Each knuckle of a prosthetic hand needs a smooth black cover over its back and sides that keeps knocks and splashes off the joint. From the pivot, with x toward the fingertip and z to the back of the hand, it fixes to a plate at x = −13 with M2 screws at y = ±5.2, z = 7.4, round a block's horn 5.8 mm wide that rises from shoulders at z = 5 to z = 10.3; the block with its contact pad is up to 16.2 mm wide and reaches x = −8; the finger is 12.6 mm wide, and 14.4 mm over the 7 mm contact rings on its pivot, with its round back at z = 17.3, its tail sweeps a 17.4 mm radius as it bends 90°, and it must be drawn out forwards with the cover in place. Neighbouring knuckles stand 20.5 mm away on each side, and the order is for 800 a year.

At 800 a year, all alike and with a visible gloss face, a small mould is worth having. Polycarbonate takes the knocks with a 1.1 mm wall.

The shape is a dome, open to the palm and toward the fingertip. It is 19.8 mm wide at the hem, which fits the 20.5 mm spacing. The crown rises to 20.8 mm over the sweep of the finger's tail, then falls toward the mouth, where the lip closes on the open finger to about 0.3 mm. The finger can still be drawn out forwards, though not quite straight: at the top of its contact rings the mouth is about 14.3 mm wide, 0.1 mm less than they are. Once the finger has come 5.5 mm forward and is free of the block, it is lowered 3 mm, where the mouth is 14.6 mm wide, and drawn out.

Everything draws along one line, so the mould needs no slides. The hollow opens downward. The back wall is slotted from below for the horn and for both screws, rather than drilled across the pull. Its faces have 0.6° of draft. The screw heads sit inside, hidden by the dome, and are reached through the mouth before the finger goes in.

CAD program (CadQuery, mm):

```python
"""Fairing."""

import math
import cadquery as cq

MOTOR_Z = 11
TANG_Z = -2.4
TUBE_W = 12.6
CROWN_Z = MOTOR_Z + TUBE_W / 2
BASE_X = -13
BLOCK_FACE = -8
BLOCK_W = 16
BLOCK_R = 1.1
BLOCK_SHOULDER = 5
BLOCK_TOP = 10.3
HORN_W = 5.8
M2_CLEAR = 2.2
FAIRING_ROWS = [(-13.6, 9.1, 9.4, 6, 14.8), (-11, 9.3, 9.6, 7.4, 17.5), (-7.5, 9.5, 9.8, 9, 19.6), (-2.5, 9.6, 9.9, 10.3, 20.8),
                (2, 9.3, 9.7, 10.9, 20.5), (5.5, 8.6, 9.3, 11, 19.7), (8.3, 7.6, 8.8, 11, 18.6)]
FAIRING_WALL, FAIRING_HEM, FAIRING_LIP, FAIRING_LEAN, FAIRING_R = 1.1, -7, 7.9, 5.5, 8  # FAIRING_LEAN: of the mouth
DRAFT, SHUT_OFF, FAIRING_BACK, FAIRING_PLAY, FAIRING_PAD, FAIRING_SCREW_AT = 0.6, 4, 1.3, 0.1, 7.5, (5.2, 7.4)


def tan(degrees):
    return math.tan(math.radians(degrees))


def eased(rows, steps, count):
    """Rows at even distances, on smooth curves through the given ones that never overshoot. steps: how far these lie apart."""
    rates = [[(v - u) / h for u, v in zip(a, b)] for a, b, h in zip(rows, rows[1:], steps)]
    slopes = [rates[0], *([2 * p * q / (p + q) if p * q > 0 else 0 for p, q in zip(a, b)] for a, b in zip(rates, rates[1:])), rates[-1]]
    out = []
    for i in range(count):
        s, k = i * sum(steps) / (count - 1), 0
        while k < len(steps) - 1 and s > steps[k]:
            s, k = s - steps[k], k + 1
        t, h = s / steps[k], steps[k]
        out.append([(1 + 2 * t) * (1 - t) ** 2 * a + t * (1 - t) ** 2 * h * p + t * t * (3 - 2 * t) * b + t * t * (t - 1) * h * q
                    for a, b, p, q in zip(rows[k], rows[k + 1], slopes[k], slopes[k + 1])])
    return out


FAIRING_SCREWS = [(side * FAIRING_SCREW_AT[0], FAIRING_SCREW_AT[1]) for side in (1, -1)]
FAIRING_SILL, FAIRING_LINTEL = BLOCK_SHOULDER + BLOCK_R - 2 * FAIRING_PLAY, BLOCK_TOP + FAIRING_PLAY  # its back wall stands round the block's horn


def fairing_section(x, half, hem, shoulder, crown, low):
    """Toward the mouth the sections lean as it does."""
    lean, flare, rise = tan(FAIRING_LEAN) * max(x / FAIRING_LIP, 0), (hem - half) / (shoulder - FAIRING_HEM), crown - shoulder
    half_arch = [(half, shoulder), (half - 0.58 * rise * flare, shoulder + 0.58 * rise), (0.58 * half, crown), (0, crown)]
    right, left = ([cq.Vector(x + lean * (CROWN_Z - z), side * y, z) for y, z in [(half + flare * (shoulder - low), low), *half_arch]]
                   for side in (1, -1))
    return cq.Wire.assembleEdges([
        cq.Edge.makeLine(right[0], right[1]),
        cq.Edge.makeBezier(right[1:]),
        cq.Edge.makeBezier(left[:0:-1]),
        cq.Edge.makeLine(left[1], left[0]),
        cq.Edge.makeLine(left[0], right[0]),
    ])


def fairing_body(wall=0.0):
    """The fairing's dome, or with a wall the room under it. Its lip closes on the finger's tube to 0.3."""
    rows = eased(FAIRING_ROWS, [math.dist(a[::4], b[::4]) for a, b in zip(FAIRING_ROWS, FAIRING_ROWS[1:])], 11)
    slants = [math.dist(a[::4], b[::4]) / (b[0] - a[0]) for a, b in zip(rows[:1] + rows, rows[1:] + rows[-1:])]
    sections = [fairing_section(x, half - wall, hem - wall, shoulder, crown - wall * slant, FAIRING_HEM - 1 - wall)
                for (x, half, hem, shoulder, crown), slant in zip(rows, slants)]
    return cq.Workplane(obj=cq.Solid.makeLoft(sections))


def fairing_side(top=24):
    """What the fairing keeps of its dome, seen from the side: a round chin, and a cut corner that leaves the block's foot bare."""
    mouth = [(FAIRING_LIP + (CROWN_Z - z) * tan(FAIRING_LEAN), z) for z in (FAIRING_HEM, top)]
    return (
        cq.Workplane("XZ")
        .polyline([(BLOCK_FACE, FAIRING_HEM), *mouth, (BASE_X + (top - FAIRING_LINTEL) * tan(DRAFT), top), (BASE_X, FAIRING_LINTEL),
                   (BASE_X + (FAIRING_LINTEL - TANG_Z) * tan(SHUT_OFF), TANG_Z)])
        .close()
        .extrude(BLOCK_W, both=True)
        .edges("|Y").edges(">X")
        .fillet(FAIRING_R)
    )


def fairing_pad():
    """The face of the back wall that lies on the mounting plate."""
    return (
        cq.Workplane("YX", origin=(BASE_X + FAIRING_WALL / 2, 0, FAIRING_LINTEL))
        .rect(2 * FAIRING_PAD, FAIRING_WALL)
        .extrude(FAIRING_LINTEL - FAIRING_SILL, taper=DRAFT)
    )


def fairing_room():
    """The hollow, less the back wall, which is slotted from below for the horn and the two screws."""
    face = [(BASE_X + FAIRING_BACK + (z - FAIRING_SCREW_AT[1]) * tan(DRAFT), z) for z in (FAIRING_SILL, 2 * BLOCK_TOP)]
    back = (
        cq.Workplane("XZ")
        .polyline([(BASE_X - 2, FAIRING_SILL), *face, (BASE_X - 2, 2 * BLOCK_TOP)])
        .close()
        .extrude(BLOCK_W, both=True)
    )
    for y, wide, top in [(0, HORN_W + 3 * FAIRING_PLAY, FAIRING_LINTEL), *((y, M2_CLEAR, z + M2_CLEAR / 2) for y, z in FAIRING_SCREWS)]:
        low, high = wide / 2, wide / 2 - (top - FAIRING_SILL) * tan(DRAFT)
        slot = (
            cq.Workplane("YZ")
            .polyline([(y - low, FAIRING_SILL), (y + low, FAIRING_SILL), (y + high, top), (y - high, top)])
            .close()
            .extrude(2 * BASE_X)
        )
        back = back.cut(slot)
    return fairing_body(FAIRING_WALL).cut(back)


result = fairing_body().intersect(fairing_side()).union(fairing_pad()).cut(fairing_room())
```
